Two visible nuts close the ceiling housing of a pendant light against its hidden bracket. Take the housing's flat underside as datum. At each position an M4 stud stands 4 mm down out of a 4.5 mm hole in 0.8 mm plated sheet, and a backing nut supports the sheet from inside.

The nut must hide the stud's end and the hole. The fitter puts it on by hand from a ladder, and it mustn't mark the plating. It is seen from below in a dry room, next to polished gold-coloured metal. The worst load is a hard tug on a lamp cord, which puts about 100 N on one nut. We need 20,000 a year.

A blind nut hides the stud. I turn it from C360 brass bar, 9.5 mm across and 7 mm long, then polish and lacquer it.

The thread is 5.1 mm deep, so the 4 mm of stud goes fully in with 1.1 mm to spare and the nut seats on the sheet, not on the stud's end. The tapping hole runs on to 6.2 mm to give the tap room, which leaves a 0.8 mm floor. That holds only if the hole ends flat, as drawn: the point of an ordinary 3.3 mm drill is 1.0 mm long and would break through the visible end. So the hole must be finished to depth with a flat-ended drill, and the ordinary drill's point must stop short of 6.2 mm.

The seating face is 8.9 mm across inside its 0.3 mm chamfer, so it covers the 4.5 mm hole by 2.2 mm all round. At 100 N it presses with 100 / 46 mm² = 2.2 MPa, which won't hurt the plating. The lower edge has a 0.8 mm chamfer. There are no flats, since fingers are enough.

CAD program (CadQuery, mm):

```python
"""Cap nut."""

import cadquery as cq

EDGE = 0.3
CAP_NUT_D, CAP_NUT_H, CAP_NUT_EDGE = 9.5, 7, 0.8
CAP_NUT_THREAD, CAP_NUT_HOLE = 5.1, 6.2  # depths
M4 = 4
M4_PITCH = 0.7

nut = (
    cq.Workplane("XY")
    .circle(CAP_NUT_D / 2)
    .extrude(-CAP_NUT_H)
    .faces("<Z")
    .edges()
    .chamfer(CAP_NUT_EDGE)
    .faces(">Z")
    .edges()
    .chamfer(EDGE)
    .faces(">Z")
    .workplane(origin=(0, 0, 0))
    .hole(M4, CAP_NUT_THREAD)
    .faces(">Z")
    .workplane(origin=(0, 0, 0))
    .hole(M4 - M4_PITCH, CAP_NUT_HOLE)
)

result = nut
```
